- Job: carriage inside a surgical headrest. It slides along the table and guides a crossbar that slides across it.
- Datum: carriage centre, underside z = 0; x across, y toward the table.
- Rods: two, 10 mm, along y at x ±40, z 56.7; four bushes 10 x 12 x 15.
- Crossbar: 46 wide, 27 high, along x, from z 0 up. A cover closes it in below with M4 screws at (±56, ±27).
- Pinion shaft: along y at x 0, z 32.7; 16.96 mm journals at y -112.7 to -101 and -50 to -38. Its 16 mm pinion meets a rack on the crossbar at y -23 to -17. A 6.35 mm screw runs through it; its clip bears at y 33.
- The shaft's 36 mm knob starts at y -113 and must clear a wall at y -100. The wall is 10 mm thick and its lower edge is at z 45.7; the shaft's barrel passes under it.
- Travel ±12, ended by ribs at y ±45, above z 65.7.
- Two lock cams, when open, rest at x ±57.4, z 37.
- Load: 40 N of arms, 50 N sideways push.
- Five a year.

Everything here is a position relative to the crossbar, so I mill one piece from 6061 rather than bolt plates together.

The bar's slot has 0.04 mm a side and 0.06 above, enough to slide without rocking. The rod bores run the full 66 mm length with a bush at each end, which puts the bush centres 51 mm apart. With that length the carriage meets the ribs after 45 - 33 = 12 mm; its rod blocks rise to z 67.7, 2 mm above the ribs' lower edges, so they do the stopping.

A nose carries the pinion's barrel forward to y -113. At the rear end of travel that leaves the knob 1 mm in front of the wall. The barrel is 24 mm across with a 17 mm bore, which the 16 mm pinion also passes.

Pockets in the nose and over the slot take out weight and leave floors of 3 and 3.6 mm. Two more, open at the sides, have their inner walls at x ±57.4 as stops for the cams.

CAD program (FreeCAD, mm):

```python
"""Y stage. Heights are the whole product's: the brief's z 0 is z 83.3 here; x and y are the same."""

import math
import FreeCAD as App
import Part
from FreeCAD import Vector

COARSE = {1.6: 0.35, 2: 0.4, 2.5: 0.45, 3: 0.5, 4: 0.7, 5: 0.8, 6: 1}
SIDES = (-1, 1)
X, Y, Z = Vector(1, 0, 0), Vector(0, 1, 0), Vector(0, 0, 1)


def both_y(half):
    """A symmetric outline from its half at positive first coordinates."""
    return [*half, *[(-u, v, *r) for u, v, *r in half[::-1] if u]]


LEAD_IN = 0.3
STAGE_HL = 33
STAGE_HW = 64
ROD_X = 40
ROD_Z = 140
KNOB_Z = 116
LOCK_X = 81
LOCK_Z = 143.5
LOCK_SWING = 28
BAR_HW, BAR_Z = 23, (83.3, 110.3)
NOSE_Y = -88
BARREL_Y = -113
BARREL_D = 24
NOSE_Z = (100.5, 122)
COVER_SCREWS = [(s * 56, t * 27) for s in SIDES for t in SIDES]
RACK_W = 6
SPINDLE_BORE = 6.5
CAM_HW = 3.6
CAM_TILT = 13
CAM_L = (LOCK_Z - BAR_Z[1] - CAM_HW) / math.cos(math.radians(CAM_TILT))
CAM_STOP_X = LOCK_X - CAM_L * math.sin(math.radians(CAM_TILT + LOCK_SWING)) - CAM_HW - 0.02


def outline(corners):
    """A face through corners (u, v), or (u, v, radius) where the corner is rounded."""
    runs = []
    for before, corner, after in zip(corners[-1:] + corners[:-1], corners, corners[1:] + corners[:1]):
        p = Vector(corner[0], corner[1], 0)
        a = (Vector(before[0], before[1], 0) - p).normalize()
        b = (Vector(after[0], after[1], 0) - p).normalize()
        half, r = a.getAngle(b) / 2, corner[2] if len(corner) > 2 else 0
        if r:
            middle = p + (a + b).normalize() * (r / math.sin(half) - r)
            runs.append([p + a * (r / math.tan(half)), middle, p + b * (r / math.tan(half))])
        else:
            runs.append([p])
    edges = []
    for run, following in zip(runs, runs[1:] + runs[:1]):
        if len(run) == 3:
            edges.append(Part.Arc(*run).toShape())
        edges.append(Part.makeLine(run[-1], following[0]))
    return Part.Face(Part.Wire(edges))


def side(corners, y0, y1):
    """Extrudes an (x, z) outline from y0 to y1."""
    face = outline(corners)
    face.Placement = App.Placement(Vector(0, y0, 0), App.Rotation(X, 90))
    return face.extrude(Y * (y1 - y0))


def plan(corners, z0, z1):
    """Extrudes an (x, y) outline from z0 to z1."""
    return outline(corners).translated(Z * z0).extrude(Z * (z1 - z0))


def oblong(u0, u1, v0, v1, r=0):
    return [(u0, v0, r), (u1, v0, r), (u1, v1, r), (u0, v1, r)]


def block(x0, x1, y0, y1, z0, z1):
    return Part.makeBox(abs(x1 - x0), y1 - y0, z1 - z0, Vector(min(x0, x1), y0, z0))


def bore(at, way, d, depth, mouths=1):
    """A hole that fits, with a lead-in at its mouth or at both ends."""
    tools = [Part.makeCylinder(d / 2, depth, at, way)]
    for mouth, inward in ((at, way), (at + way * depth, way * -1))[:mouths]:
        tools.append(Part.makeCone(d / 2 + LEAD_IN, d / 2, LEAD_IN, mouth, inward))
    return tools


def tapped(at, way, d, length):
    """A blind tapped hole at its major diameter; the tap drill goes two pitches deeper."""
    pitch = COARSE[d]
    return [Part.makeCylinder(d / 2, length, at, way),
            Part.makeCylinder((d - pitch) / 2, length + 2 * pitch, at, way)]


solids = [
    block(-STAGE_HW, STAGE_HW, -STAGE_HL, STAGE_HL, BAR_Z[0], NOSE_Z[1]),
    plan(both_y([(BARREL_D / 2, NOSE_Y), (BARREL_D / 2, -STAGE_HL, 6), (ROD_X + 11, -STAGE_HL), (ROD_X + 11, STAGE_HL)]), NOSE_Z[1], 128),
]
cuts = []
for s in SIDES:
    solids.append(block(s * (ROD_X - 11), s * (ROD_X + 11), -STAGE_HL, STAGE_HL, 128, ROD_Z + 11))
    cuts += bore(Vector(s * ROD_X, -STAGE_HL, ROD_Z), Y, 12, 2 * STAGE_HL, 2)
solids += [
    plan([(-STAGE_HW, NOSE_Y, 8), (STAGE_HW, NOSE_Y, 8), (STAGE_HW, -STAGE_HL), (-STAGE_HW, -STAGE_HL)], *NOSE_Z),
    side([(-52, NOSE_Z[0]), (0, 81, 6), (52, NOSE_Z[0])], NOSE_Y + 2, NOSE_Y + 8),
]
# the barrel stays a micron clear of the nose's top edge, which it would touch in a single point
barrel = Part.makeCylinder(BARREL_D / 2 - 0.001, NOSE_Y - BARREL_Y, Vector(0, BARREL_Y, KNOB_Z), Y)
for s in SIDES:
    cuts.append(plan(oblong(s * 18, s * (STAGE_HW - 4), NOSE_Y + 5, -STAGE_HL - 4, 6), NOSE_Z[0] + 3, NOSE_Z[1]))
    cuts.append(plan(oblong(s * CAM_STOP_X, s * LOCK_X, -STAGE_HL, STAGE_HL + 10, 6), 114, NOSE_Z[1]))  # stops the open lock
    cuts.append(plan(oblong(s * 12, s * (ROD_X - 12), 4 - STAGE_HL, STAGE_HL - 4, 6), 114, 128))
cuts.append(block(-STAGE_HW, STAGE_HW, -BAR_HW - 0.04, BAR_HW + 0.04, BAR_Z[0], BAR_Z[1] + 0.06))
cuts += bore(Vector(0, BARREL_Y, KNOB_Z), Y, 17, RACK_W - BAR_HW + 2 - BARREL_Y)
cuts.append(Part.makeCylinder(SPINDLE_BORE / 2, STAGE_HL + BAR_HW, Vector(0, -BAR_HW, KNOB_Z), Y))
for x, y in COVER_SCREWS:
    cuts += tapped(Vector(x, y, BAR_Z[0]), Z, 4, 9)

result = solids[0].multiFuse(solids[1:]).removeSplitter().fuse(barrel)
for tool in cuts:
    result = result.cut(tool)
Part.show(result)
```
